- Joins two opposed air pistons and turns a pinion between them; one per actuator, 2,000 actuators a year.
- Datum: its middle at mid stroke, on the cylinder axis. Stroke ±7.85 mm, up to ±9.45 with the stops backed off.
- Guide: a bronze sleeve, bore 37.94 mm once fitted, from -33.5 to 33.5, open below for the pinion.
- Pinion: module 2, 20 teeth, 20°, axis 32.7 mm below. A pinion tooth points straight up at mid stroke.
- Pistons: hub faces bear at ±35. Their sockets are 16 mm across and 14.5 deep, with vertical 4.8 mm spring pins 6.5 mm beyond the hub face.
- Pistons push with 2,088 N; a stop blow puts 4.6 kN on the teeth.
- Air behind the pistons must pass from side to side.

A round bar guides itself in a plain sleeve, so the rack is turned from 16MnCr5, case hardened and ground to 37.87 mm, which leaves 0.07 mm of play. The pinion's 20 mm pitch radius puts the pitch line 12.7 mm under the axis, where the bar is still 28 mm wide. The teeth bear a flank stress of about 820 MPa under the pistons' push, load factor included. By the same sum a stop blow's 4.6 kN brings 820 × √(4.6/2.088), about 1,220 MPa. That is over the 1,150 MPa that induction hardened 42CrMo4 endures, so such blows at every stroke would pit it in time. Case hardened 16MnCr5 endures about 1,500 MPa. The case is 0.4 mm deep on the teeth, at about 60 HRC, and the body is ground after hardening because the quench distorts it.

Seven gaps cover the mesh over the whole stroke, with one in the middle for the upright pinion tooth. Sharp root corners would invite cracks in hardening and under the stop blows, so they have a radius of 0.6 mm. It ends 0.4 mm above the gap's floor, and the pinion's tips stay 1 mm off that floor. The underside is flat at 14.7 mm, the tip line, and air passes beneath it.

The body is 70 mm long, so its shoulders meet the hubs at ±35 and carry the thrust. The spigots are 15.95 mm across and 14 mm long. They stop 0.5 mm short of the socket floors, so the shoulders always seat first. The cross pins then only hold the pistons on when the shaft is turned with the air off.

The part in CadQuery (millimetres):

```python
"""Rack: 16MnCr5, case hardened 0.4 mm deep on the teeth, then ground. Along Z, the teeth toward -X."""

from math import pi, radians, tan
import cadquery as cq

DRILL_TIP = 118
MODULE = 2
PRESSURE_ANGLE = 20
BACKLASH = 0.1  # off each of the two members, 0.6 degrees in all
PITCH_DROP = 12.7  # the rack's pitch line under the cylinder axis
WIDTH = 76.2
LEAD_IN = 0.5
ROOT_FILLET = 0.5
TOOTH_ROOT_R = 0.6  # ends 0.4 above the gap's floor; the pinion's tips stay 1 off it
LIP_SEAT_DEPTH = 3.1
TUBE_X = WIDTH / 2 - LIP_SEAT_DEPTH
CENTRE_HOLE_D, CENTRE_ANGLE = 2.5, 60
SUPPORT_BORE = 38
RACK_D, RACK_GAPS = SUPPORT_BORE - 0.13, 7  # 0.07 of play once the support is pressed in
RACK_L = 2 * TUBE_X  # timing: at mid stroke, with the pinion shaft's keyways straight down, its shoulders lie flush with the floors of the housing's seats for the cylinder tubes
RACK_FLAT = PITCH_DROP + MODULE
SOCKET_D = 16
SPIGOT_D, SPIGOT_L = SOCKET_D - 0.05, 14
PIN_HOLE = 4.75
PIN_AT = 6.5


def point_length(d, angle=DRILL_TIP):
    return d / 2 / tan(radians(angle / 2))


def centre_holes(half_length):
    """One in each end of a piece that lies along Z about the origin."""
    cone = cq.Solid.makeCone(
        CENTRE_HOLE_D / 2,
        0,
        point_length(CENTRE_HOLE_D, CENTRE_ANGLE),
        pnt=cq.Vector(0, 0, -half_length),
        dir=cq.Vector(0, 0, 1),
    )
    return cq.Workplane(obj=cone).mirror("XY", union=True)


slope = tan(radians(PRESSURE_ANGLE))
half = (pi * MODULE / 2 + BACKLASH) / 2
root, mouth = half - 1.25 * MODULE * slope, half + 1.5 * MODULE * slope
root_x, mouth_x = -PITCH_DROP + 1.25 * MODULE, -PITCH_DROP - 1.5 * MODULE

spigots = (
    cq.Workplane("XY")
    .cylinder(RACK_L + 2 * SPIGOT_L, SPIGOT_D / 2)
    .edges("%CIRCLE")
    .chamfer(LEAD_IN)
)
rack = (
    cq.Workplane("XY")
    .cylinder(RACK_L, RACK_D / 2)
    .edges("%CIRCLE")
    .chamfer(LEAD_IN)
    .union(spigots)
)
rack = (
    rack.edges("%CIRCLE")
    .filter(lambda e: abs(2 * e.radius() - SPIGOT_D) < 1e-3 and abs(e.Center().z) < RACK_L / 2 + 1)
    .fillet(ROOT_FILLET)
)

flat = cq.Workplane("YZ", origin=(-RACK_FLAT, 0, 0)).rect(2 * RACK_D, 2 * RACK_L).extrude(-RACK_D)
gaps = (
    cq.Sketch()
    .rarray(1, pi * MODULE, 1, RACK_GAPS)
    .polygon([(mouth_x, -mouth), (root_x, -root), (root_x, root), (mouth_x, mouth), (mouth_x, -mouth)])
    .reset()
    .vertices(">X")
    .fillet(TOOTH_ROOT_R)
    .reset()
)
pin_holes = (
    cq.Workplane("YZ")
    .rarray(1, RACK_L + 2 * PIN_AT, 1, 2)
    .circle(PIN_HOLE / 2)
    .extrude(RACK_D, both=True)
)

result = (
    rack.cut(flat)
    .cut(cq.Workplane("XZ").placeSketch(gaps).extrude(RACK_D, both=True))
    .cut(centre_holes(RACK_L / 2 + SPIGOT_L))
    .cut(pin_holes)
)
```
